Each of an indoor aircraft's four legs is a carbon tube, 5 mm in diameter, that meets a flat hall floor at 45° and needs an end piece to stand on. The tube stops 6 mm short of the point where its axis meets the floor, measured along the axis, and is bonded in. A landing presses up with 10 N at that point, the legs have no other damping, and knocks against the floor are common, so the piece should be cheap to replace; the laboratory needs four a year.

A cut tube end would stand on a sharp carbon edge, so the foot gives it a flat sole about 12.5 mm long. The sole is level while the tube enters at 45°.

The tube's seat is 5.2 mm wide, leaving 0.1 mm a side for adhesive, and 8.5 mm deep, with a small countersink to lead the tube in. Its lowest edge ends 2.4 mm above the floor, so plastic, not the tube, takes the wear.

The body is an eight-sided sleeve, 9.6 mm deep and up to 12.5 mm wide round the tube, which tapers toward the leg. The toe is cut off upright 5.7 mm beyond the axis point.

PETG is tough enough for knocks and costs little on the workshop's own printer. The foot prints on its sole, solid and without supports, and landing loads press the layers together.

CAD program (CadQuery, mm):

```python
"""Foot. Its sole is at z = 0, where the leg's axis meets the floor."""

from math import radians, sin
import cadquery as cq

LEAD_IN = 0.4
BOLT_Z = 107.5
LEG_ANGLE = 45
LEG_L = BOLT_Z / sin(radians(LEG_ANGLE))
TUBE_L = 142
TUBE_START = 4
TUBE_SEAT = 5.2
FOOT_ROWS = [(-14.5, 7, 8.4, 2), (-9, 9.6, 12.5, 2.6), (6, 9.6, 10.6, 3.4)]
TOE = 5.7


def faceted(along, depth, width, facet):
    """An eight-sided section square to a leg, which runs toward -z."""
    x, y = depth / 2, width / 2
    points = [
        (x, y - facet),
        (x - facet, y),
        (facet - x, y),
        (-x, y - facet),
        (-x, facet - y),
        (facet - x, -y),
        (x - facet, -y),
        (x, facet - y),
    ]
    return cq.Wire.makePolygon([cq.Vector(px, py, -along) for px, py in points], close=True)


top = -FOOT_ROWS[0][0]
foot = (
    cq.Workplane(obj=cq.Solid.makeLoft([faceted(*row) for row in FOOT_ROWS], True))
    .faces(">Z")
    .workplane(origin=(0, 0, top))
    .cskHole(TUBE_SEAT, TUBE_SEAT + 2 * LEAD_IN, 90, depth=top - (LEG_L - TUBE_START - TUBE_L))
    .rotate((0, 0, 0), (0, 1, 0), LEG_ANGLE - 90)
)
foot = foot.intersect(
    cq.Workplane("XY").box(30, 30, 30, centered=(False, True, False)).translate((TOE - 30, 0, 0))
)

result = foot
```
